- Swings a toy robot's arm and lets the hand's leads through.
- Datum: shoulder axis, from the inner bearing's inner face; plus is outward.
- Bearings: 10.2 mm bore, both split lengthwise. The inner one runs from 0 to 4.6 mm in front and to 2 mm behind, the outer one from 5.8 to 7.5 mm.
- Arm: also split, closes round the collar from 10.1 mm outward. Its groove, 13 mm across, runs from 11.55 to 12.85. An O-ring 6 x 1.5 at 13.8 lets the arm slip at about 35 mN m.
- Drive: a fork between -9.3 and -3.9 moves up and down 3.2 mm each way, its slot 3.2 mm wide and closed inward of -7.85. The arm must swing at least 25 degrees each way with 0.6 mm lost in play.
- One fork takes its pin ahead of the axis, the other behind, so that the arms swing in opposite phase.
- Two 1 mm leads pass through, with a plug 5.8 mm wide already fitted.
- 67 N pull on the arm. 400,000 a year.

Swing sets the lever. With 2.6 mm of useful stroke, a pin 6 mm off the axis gives nearly 26 degrees; at 7 mm it would give only 22. When the arm slips at 35 mN m, the pin sees 5.8 N about 4 mm from its root. On 3 mm diameter that is 9 MPa.

Acetal slides well in ABS bearings and is moulded in one piece with the pin. Turned half round, the same piece serves the other shoulder with its pin behind the axis.

The journal is 10 mm across. A flange at the inner end, 13 mm across, keeps it from being pulled out, and another of 12.6 mm holds the arm. A 67 N pull shears these by less than 2 MPa. Beyond them a 6 mm spigot carries the O-ring.

The plug won't pass a 4 mm bore. So a slit, 1.1 mm wide at its narrowest, runs along the whole collar, and the finished leads are laid in sideways.

The model, in FreeCAD:

```python
"""Shoulder collar, as it sits in the left shoulder. x runs outward along the shoulder axis from the robot's middle, so the brief's zero is at x = 26.5 (SADDLE_X); -y is ahead."""

import math

import FreeCAD as App
import Part
from FreeCAD import Vector

CHANNEL_X = 17.2
JOURNAL_D = 10
SPIGOT_D = 6
BORE_D = 4
SLIT_W = 1.1
SADDLE_X = 26.5
FLANGE_R, FLANGE_X, GRIP_R, GRIP_X = 6.5, (25, SADDLE_X - 0.1), 6.3, (38.1, 39.3)  # the collar's flanges, in the trunk and in the arm
LEVER, LEVER_PIN_D = 6, 3


def figure(points):
    """A flat face with the given corners."""
    return Part.Face(Part.makePolygon(points + points[:1]))


def turned(profile, y=0):
    """A (radius, x) profile revolved about the line along x at the given y."""
    face = figure([Vector(x, y + radius, 0) for radius, x in profile])
    return face.revolve(Vector(0, y, 0), Vector(1, 0, 0), 360)


def collar_bore(past):
    """The leads' way through the collar, flared where they turn up, and the slit that they are laid in by."""
    start, r = FLANGE_X[0], BORE_D / 2
    bore = turned([(0, start - past), (r + 1.4, start - past), (r + 1.4, start - 0.1), (r + 0.2, start + 3.5), (r, 45), (0, 45)])
    near = SLIT_W / 2
    far = near + (45 - start + past) * math.tan(math.radians(0.5))
    slit = figure([Vector(45, 0, -near), Vector(45, 0, near), Vector(start - past, 0, far), Vector(start - past, 0, -far)])
    return bore.fuse(slit.extrude(Vector(0, FLANGE_R + 0.5, 0)))


def make_collar():
    (back, face), tip = FLANGE_X, CHANNEL_X + 1.8
    collar = turned([(0, back - 0.05), (FLANGE_R, back), (FLANGE_R, face - 0.03), (JOURNAL_D / 2, face), (JOURNAL_D / 2, GRIP_X[0]), (GRIP_R, GRIP_X[0] + 0.03), (GRIP_R, GRIP_X[1] - 0.03), (SPIGOT_D / 2, GRIP_X[1]),
                     (SPIGOT_D / 2, 44.5), (SPIGOT_D / 2 - 0.2, 45), (0, 45)])
    pin = turned([(0, tip), (LEVER_PIN_D / 2 - 0.3, tip + 0.02), (LEVER_PIN_D / 2, tip + 0.3), (LEVER_PIN_D / 2, back - 0.7), (2.2, back + 0.1), (2.2, face - 0.15), (0, face - 0.12)],
                 -LEVER)
    return collar.fuse(pin).removeSplitter().cut(collar_bore(1)).removeSplitter()


result = make_collar()
Part.show(result)
```
